- Carries the main switch of a rack power strip, and the hinged cover over it, in the front of a metal channel.
- Datum: switch centre, at the strip's front face (z = 0).
- Channel: rims 39.2 mm apart; lips 4.5 to 5.7 mm behind the front leave 28.9 mm between them, with 1.2 mm thick beads on their inner edges up to 3.0 mm behind it.
- Along the strip: the space runs from x = -17.1 to 20.7. The outlet at -x has a recess 28.3 wide and 1.4 deep, 1.4 to 2.8 mm behind the front. The cap at +x has a tongue 28 wide, 1.4 long and 1.25 thick.
- Switch: snaps into a 24 x 20 mm opening in a 1.5 mm panel. Bezel 26 x 22; rocker tip 6.4 mm above the panel.
- Cover: 23.7 mm wide; 1.8 mm pivots at x = 15.5, z = 2, 25.2 mm across their ends, and catches at x = -13, z = 2. Its underside over the rocker is at z = 2.
- Load: a 30 N finger press on the cover. Mains voltage, dry air.
- 30,000 a year.

Flame-retardant polycarbonate is stiff enough for the snaps and safe around a mains switch. The shape comes from one injection mould with slides.

The switch sits at the bottom of a well 5 mm deep, 26.6 x 24 mm, so the rocker's tip rises only 1.4 mm above the front and stays 0.6 mm under the cover. The well's floor is the 1.5 mm panel that the switch needs. Outside, the well is 27 mm wide and passes between the lips.

Two rails, 1.8 mm thick and 4 mm high, flank the cover. Holes of 2 mm take its pivots and catches. Sloping grooves lead the pivots down; with one seated, the rail must give 0.45 mm for the other. A rail fixed along its whole foot can't: bending 1.8 mm of thickness over the 3 mm up to the hole's top edge strains it by 1.5 x 1.8 x 0.45 / 3² = 13.5%. Even if the plate's own give halves that, it is over the 4% or so that polycarbonate stands once. So each rail has a slit 0.5 mm high under it, from x = 7.5 to its end at x = 18, cut by the slide that forms the holes. The pivot sits 8 mm along a free finger, and the strain is 1.5 x 1.8 x 0.45 / 8² = 1.9%.

The plate rests on the beads, with toes under the lips and hooks behind the beads. A tongue at one end and a recess at the other close both seams.

The model, in FreeCAD:

```python
"""Switch carrier. A well for the switch and two rails for the guard."""

import math

import FreeCAD as App
import Part
from FreeCAD import Vector

RIM = 0.9
BODY_W = 41
LIP_T = 1.2
LIP_PLAY = 0.2
BEAD_H = 1.5
PITCH = 37.8
SEAM = 0.2
FACE_T, PLAY, FIT, DRAFT = 2.8, 0.25, 0.15, 0.5
TOE_L, TOE_Y, TOE_T, HOOK_L, HOOK_T, LEAD_L, LEAD_H = 21, 17, 1.5, 7.2, 1.6, 2, 0.5
LAP_L, LAP_W, LAP_T, LAP_PLAY = 1.4, 28, 1.25, 0.2  # each lap leaves its module room to grow
GATE_POCKET_W, GATE_ROOM = 6, 0.6  # room for a gate's vestige, which stands up to 0.5 proud
BOX_W = 28.4
SWITCH_SHIFT = -1.8
WELL_L, WELL_W, RAIL_L, RAIL_T, RAIL_H = 26.6, 24, 33, 1.8, 4
WELL_DEPTH, WELL_T, CUTOUT_L, CUTOUT_W = 5, 1.5, 24, 20  # the cut-out has no standard and must match the switch bought
GUARD_L = 30.5
HINGE_X = 15.5
HINGE_Z = 2
CATCH_X = -28.5
PIP_HOLE_D = 2
RAMP_W = 0.6
RAMP_H = 0.9
SLIT_X, SLIT_H = 7.5, 0.5
FACE_W, MODULE_L = BODY_W - 2 * (RIM + PLAY), PITCH - SEAM
LIP_Y, TOE_DEPTH = BOX_W / 2 + PLAY, FACE_T + BEAD_H + LIP_T + 2 * LIP_PLAY
REBATE_L = LAP_L - SEAM + LAP_PLAY


def prism(points, vector):
    """A closed polygon, extruded along a vector."""
    return Part.Face(Part.makePolygon(points + points[:1])).extrude(vector)


def drafted_block(length, width, height):
    """A block centred on the origin that narrows by DRAFT from z = 0. A negative height reaches down."""
    x, y, h = length / 2, width / 2, abs(height)
    inset = h * math.tan(math.radians(DRAFT))
    wedge = Part.makeWedge(-x, 0, -y, -y + inset, -x + inset, x, h, y, y - inset, x - inset)
    return wedge.rotated(Vector(0, 0, 0), Vector(1, 0, 0), math.copysign(90, height))


def in_four(shape):
    """The shape and its mirror images in all four quadrants."""
    pair = shape.fuse(shape.mirror(Vector(0, 0, 0), Vector(0, 1, 0)))
    return pair.fuse(pair.mirror(Vector(0, 0, 0), Vector(1, 0, 0)))


def tongue(x):
    """It reaches along -x under the next piece of the face, and closes the seam."""
    return Part.makeBox(LAP_L, LAP_W, LAP_T, Vector(x - LAP_L, -LAP_W / 2, -FACE_T))


def rebate(x):
    """The room for a tongue in an end at x that looks along +x, with a pocket for the gate in the tongue's tip."""
    room = [
        Part.makeBox(length, width, LAP_T + FIT, Vector(x - length, -width / 2, -FACE_T))
        for length, width in ((REBATE_L, LAP_W + 2 * FIT), (REBATE_L + GATE_ROOM, GATE_POCKET_W))
    ]
    return room[0].fuse(room[1])


def module_blank(toe_root):
    """A face plate that rests on the housing's lips. Toes reach under the lips; hooks behind their beads tie the walls together."""
    end, hook_y, foot = MODULE_L / 2, LIP_Y + LIP_T + PLAY, -TOE_DEPTH - TOE_T
    hook = prism(
        [Vector(x, y, -FACE_T) for x, y in (
            (end - HOOK_L, hook_y), (end - LEAD_L, hook_y), (end, hook_y + LEAD_H), (end, hook_y + HOOK_T),
            (end - HOOK_L, hook_y + HOOK_T))],
        Vector(0, 0, -BEAD_H),
    )
    toe = prism(
        [Vector(x, toe_root, z) for x, z in (
            (0, foot), (TOE_L / 2, foot), (TOE_L / 2, -TOE_DEPTH - LEAD_H), (TOE_L / 2 - LEAD_L, -TOE_DEPTH),
            (0, -TOE_DEPTH))],
        Vector(0, TOE_Y - toe_root, 0),
    )
    plate = Part.makeBox(MODULE_L, FACE_W, FACE_T, Vector(-end, -FACE_W / 2, -FACE_T))
    return plate.multiFuse([in_four(hook), in_four(toe), tongue(-end)]).cut(rebate(end))


well_h = WELL_DEPTH + WELL_T - FACE_T
corner = Vector(WELL_L / 2, WELL_W / 2, -WELL_DEPTH - WELL_T)
# The well's corners are quarter cones, rounded by WELL_T at the top
corner_room = Part.makeBox(WELL_T, WELL_T, well_h, corner)
corner_cone = Part.makeCone(
    WELL_T - well_h * math.tan(math.radians(DRAFT)), WELL_T, well_h, corner, Vector(0, 0, 1), 90
)
well = (
    drafted_block(WELL_L + 2 * WELL_T, WELL_W + 2 * WELL_T, -well_h)
    .translated(Vector(0, 0, -FACE_T))
    .cut(in_four(corner_room))
    .fuse(in_four(corner_cone))
)
pocket = drafted_block(WELL_L, WELL_W, -WELL_DEPTH)
cutout = Part.makeBox(CUTOUT_L, CUTOUT_W, WELL_T, Vector(-CUTOUT_L / 2, -CUTOUT_W / 2, -WELL_DEPTH - WELL_T))
# A slit under each rail, from SLIT_X to its hinge end, frees a finger that can give for a pivot pip
slits = Part.makeBox(RAIL_L, FACE_W, 2 * SLIT_H, Vector(SLIT_X, -FACE_W / 2, -SLIT_H))
rail_x, rail_y = HINGE_X - GUARD_L + RAIL_L / 2, (WELL_W + RAIL_T) / 2
rails = [
    drafted_block(RAIL_L, RAIL_T, RAIL_H).translated(Vector(rail_x, y, 0)).cut(slits)
    for y in (-rail_y, rail_y)
]
pip_holes = [
    Part.makeCylinder(PIP_HOLE_D / 2, FACE_W, Vector(x, -FACE_W / 2, HINGE_Z), Vector(0, 1, 0))
    for x in (HINGE_X, HINGE_X + CATCH_X)
]
# Grooves lead the pivot pips down to their holes: one is seated first, and the rail must give 0.45 for the other
grooves = prism(
    [Vector(HINGE_X - PIP_HOLE_D / 2, y, z) for y, z in (
        (-WELL_W / 2, RAIL_H - RAMP_H), (WELL_W / 2, RAIL_H - RAMP_H), (WELL_W / 2 + RAMP_W, RAIL_H),
        (-WELL_W / 2 - RAMP_W, RAIL_H))],
    Vector(PIP_HOLE_D, 0, 0),
)

carrier = (
    module_blank(WELL_W / 2)
    .translated(Vector(-SWITCH_SHIFT, 0, 0))
    .fuse(well)
    .cut(pocket)
    .cut(cutout)
    .multiFuse(rails)
)
for tool in pip_holes + [grooves]:
    carrier = carrier.cut(tool)

result = carrier.removeSplitter()
Part.show(result)
```
